- **Job:** carry drive from one wheel's gear to the next in a competition robot, without changing the wheels' direction.
- **Mating gears:** one on each side, in line, at 142 mm centres. Each has 80 teeth, module 2, a 20° pressure angle and a 10 mm face, and is of bare 7075-T6.
- **Shaft:** hexagonal, 12.7 mm across flats. A bearing ring of 19.5 mm outside diameter locates one face of the gear, and a 19.05 mm sleeve holds the other.
- **Load:** up to 875 N at each mesh, in either direction. The shaft drives nothing else.
- **Speed:** up to about 470 rpm.
- **Surroundings:** indoors, open to carpet dust.
- **Mass:** the robot is close to its limit, so spare metal should go.
- **Quantity:** 4 a year.

The centres fix the tooth count: 2 × 142 / 2 − 80 = 62. With a 10 mm face, tooth bending is about 875 / (10 × 2 × 0.42) = 104 MPa. That suits 7075-T6 at roughly a third of steel's weight. Bare aluminium running on bare aluminium in grit scuffs, so this gear is hard anodised after hobbing, 0.05 mm thick. Its hard flanks would wear bare mates, so the designer of the 80-tooth gears is asked for the same layer on them, with their bores masked too. Half of each layer grows outward, which leaves 0.14 of the 0.24 mm backlash in each mesh. The bore is masked, as the layer would take up all of its 0.05 mm clearance on the shaft. The layer can also more than halve the fatigue strength of 7075-T6, so teeth and spokes are to be looked over for cracks after each event.

The blank is milled and its 12.75 mm hex bore broached. The teeth are then hobbed on that bore, so they run true to the shaft. Each tooth is thinned by 0.12 mm for backlash. Last comes the hard anodising, with a plug in the bore.

The two mesh forces add up to 1,750 N at the hub, but almost no torque passes through it. One spoke taking everything along its length sees 1,750 / 80 = 22 MPa. A mesh also pushes across the spoke beside it. With no help from the rim, its 875 N, 46 mm out from the hub, would bend that spoke to 875 × 46 / (10 × 8² / 6) = 377 MPa, still below the 500 MPa or so at which 7075-T6 yields. The rim passes most of that force on to the other spokes, so five spokes 8 mm wide are enough. A 32 mm hub supports the hex, and 6.5 mm of rim remains below the tooth roots. The bays remove about 180 g, and 5 mm fillets ease their corners.

The model, in CadQuery:

```python
"""Idler gear, hard anodised 0.05 thick after hobbing, with its hex bore masked. Sizes are those before anodising."""

import math
import cadquery as cq


def polar(radius, angle):
    return radius * math.cos(math.radians(angle)), radius * math.sin(math.radians(angle))


HEX_BORE = 12.75
TRAIN_MODULE = 2
IDLER_TEETH = 62
GEAR_W = 10
BACKLASH = 0.12
SPOKES, SPOKE_W, GEAR_HUB_D, GEAR_RIM, SPOKE_FILLET = 5, 8, 32, 9, 5  # the rim is measured from the pitch circle


def gear_outline(module, teeth):
    """Involute teeth of 20 degrees, the first one on the x axis. The root circle must lie outside the base circle."""
    pitch = module * teeth / 2
    base, root, tip = pitch * math.cos(math.radians(20)), pitch - 1.25 * module, pitch + module
    unrolled = lambda r: math.degrees(math.tan(math.acos(base / r)) - math.acos(base / r))
    half = lambda r: 90 / teeth - math.degrees(BACKLASH / 2 / pitch) + unrolled(pitch) - unrolled(r)
    radii = [root + (tip - root) * (k / 5) ** 1.5 for k in range(6)]
    outline = cq.Workplane("XY").moveTo(*polar(root, -half(root)))
    for a in (360 * k / teeth for k in range(teeth)):
        rising = [polar(r, a - half(r)) for r in radii]
        falling = [polar(r, a + half(r)) for r in reversed(radii)]
        outline = (
            outline.spline(rising[1:], includeCurrent=True)
            .threePointArc(polar(tip, a), falling[0])
            .spline(falling[1:], includeCurrent=True)
            .threePointArc(polar(root, a + 180 / teeth), polar(root, a + 360 / teeth - half(root)))
        )
    return outline.close()


teeth = IDLER_TEETH

pitch = TRAIN_MODULE * teeth / 2
gear = (
    gear_outline(TRAIN_MODULE, teeth)
    .moveTo(0, 0)
    .polygon(6, HEX_BORE / math.cos(math.radians(30)))
    .extrude(GEAR_W)
)

bay_sketch = (
    cq.Sketch()
    .circle(pitch - GEAR_RIM)
    .circle(GEAR_HUB_D / 2, mode="s")
    .parray(pitch / 2, 0, 360, SPOKES)
    .rect(pitch, SPOKE_W, mode="s")
    .reset()
)
bays = cq.Workplane("XY").placeSketch(bay_sketch).extrude(GEAR_W).edges("|Z").fillet(SPOKE_FILLET)

result = gear.cut(bays)
```
